Six drive wheel bodies a year are wanted for an indoor robot of 18 kg. Each joins an axle to a bought solid rubber tyre of 100 × 22 mm with an 84 mm bore. The datum is the axle's flange face, with z pointing outward: the flange is 28 mm across, with a centring pin of 8 × 4 mm and four M4 threads, 6 mm deep, on a 20 mm circle. The tyre must lie from z −14 to z 8, round a fixed bearing nose of 32 mm diameter that ends at z −8. Outside, a wall stands at z 12. The load reaches 90 N on the tyre, with 2.5 N m of driving torque.

The tyre has to sit back over the bearing nose, to keep its load close to the bearings, so the wheel is a dish: a hub on the flange, a disc at the outside and a rim that reaches back to z −14. Inside the rim 76 mm is free, well clear of the 32 mm nose.

Sintered PA12 is tough, and makes this dished shape without tool or support. The rim is 4 mm thick under the tyre. A lip, 2 mm high and 2 mm wide, gives the tyre a stop while it is glued on. The outer face ends at z 10, 2 mm from the wall.

The hub is 10 mm thick and centres on the pin with an 8.2 mm bore. Four M4 screws clamp 4 mm of it, their heads sunk in counterbores. At 10 mm radius, 2.5 N m asks 63 N of each. The 5 mm disc has eight 12 mm holes.

The part in FreeCAD (millimetres):

```python
"""Wheel. Dished hub along z, about the face that meets the axle's flange"""

import math
import FreeCAD as App
import Part
from FreeCAD import Vector

TYRE_W = 22
WHEEL_X = 129
WHEEL_D = 84
NOSE_X = 135
AXLE_COLLAR, AXLE_FLANGE, AXLE_PILOT, WHEEL_PCD = (12, 2), (28, 6), (8, 4), 20  # the motor screws and their driver pass beside the flange
FLANGE_X = NOSE_X + AXLE_COLLAR[1]
HUB_X = FLANGE_X + AXLE_FLANGE[1]
WHEEL_HOLES = [(WHEEL_PCD / 2 * a, WHEEL_PCD / 2 * b) for a, b in ((1, 0), (0, 1), (-1, 0), (0, -1))]


def level(points, z):
    return [Vector(x, y, z) for x, y in points]


WHEEL_GRIP = 4
CLEAR = {3: 3.4, 4: 4.5, 5: 5.5, 6: 6.6}


def drill_out(body, places, d, length):
    """Holes that run from each place along z."""
    return body.cut([Part.makeCylinder(d / 2, length, at) for at in places])


def turned(profile):
    """A round body from (radius, place along the axis) corners."""
    points = [Vector(r, 0, z) for r, z in profile]
    section = Part.Face(Part.makePolygon(points + points[:1]))
    return section.revolve(Vector(0, 0, 0), Vector(0, 0, 1), 360)


rim, inside, outside = WHEEL_D / 2, WHEEL_X - HUB_X, WHEEL_X + TYRE_W - HUB_X
face, hub = outside + 2, AXLE_FLANGE[0] / 2 + 2
wheel = turned([(AXLE_PILOT[0] / 2 + 0.6, 0), (hub, 0), (hub + 5, face - 5), (rim - 4, face - 5), (rim - 4, inside), (rim - 1, inside), (rim, inside + 1), (rim, outside),
                (rim + 2, outside), (rim + 2, face), (AXLE_PILOT[0] / 2 + 0.1, face), (AXLE_PILOT[0] / 2 + 0.1, 0.5)])
angles = [math.radians(22.5 + 45 * i) for i in range(8)]
wheel = drill_out(wheel, level([(30 * math.cos(a), 30 * math.sin(a)) for a in angles], 0), 12, face)
wheel = drill_out(wheel, level(WHEEL_HOLES, 0), CLEAR[4], face)
wheel = drill_out(wheel, level(WHEEL_HOLES, WHEEL_GRIP), 7.6, face)

result = wheel
Part.show(result)
```
